Lithium pouch cells grow thicker with age, and a rover's battery must be held firmly when new yet free to swell. The pack is 44 mm thick, 170 mm long and 52 mm high, and swells by up to a tenth in thickness. It rests against one side of a closed plastic box, 54 mm high inside; on the other side a flat gap of 10.5 mm remains, which this part fills. It is glued to the box's wall, so that the pack, which slides in lengthwise after it, doesn't drag it along. It is dry, from -10 to 40 °C with the cells' own warmth on top, and the rover shakes at every step. Four are needed each year.

What is wanted is a weak spring over a large face, so I use soft open-cell foam, cut by laser from 12 mm sheet. Open cells let their air out as the pack grows; closed ones would push back harder.

In the 10.5 mm gap the foam is squeezed by 1.5 mm, enough to keep a new pack from rattling. After 4.4 mm of swelling it still has 6.1 mm, about half its free thickness, so it hasn't gone solid and doesn't press hard on the cells.

The pad measures 46 x 160 mm. That leaves 3 mm above and below and 5 mm at each end of the pack's face, where the foam can spread. Corners rounded by 3 mm are less likely to catch or tear when the pack slides past.

The model, in OpenSCAD:

```openscad
// Swelling pad.

$fn = 96;

swell_pad = [46, 160, 12];  // soft open-cell foam in the 10.5 mm beside the pack
corner_radius = 3;

module slab(width, length, radius) {
    offset(r = radius)
        square([width - 2 * radius, length - 2 * radius], center = true);
}

linear_extrude(height = swell_pad[2])
    slab(swell_pad[0], swell_pad[1], corner_radius);
```
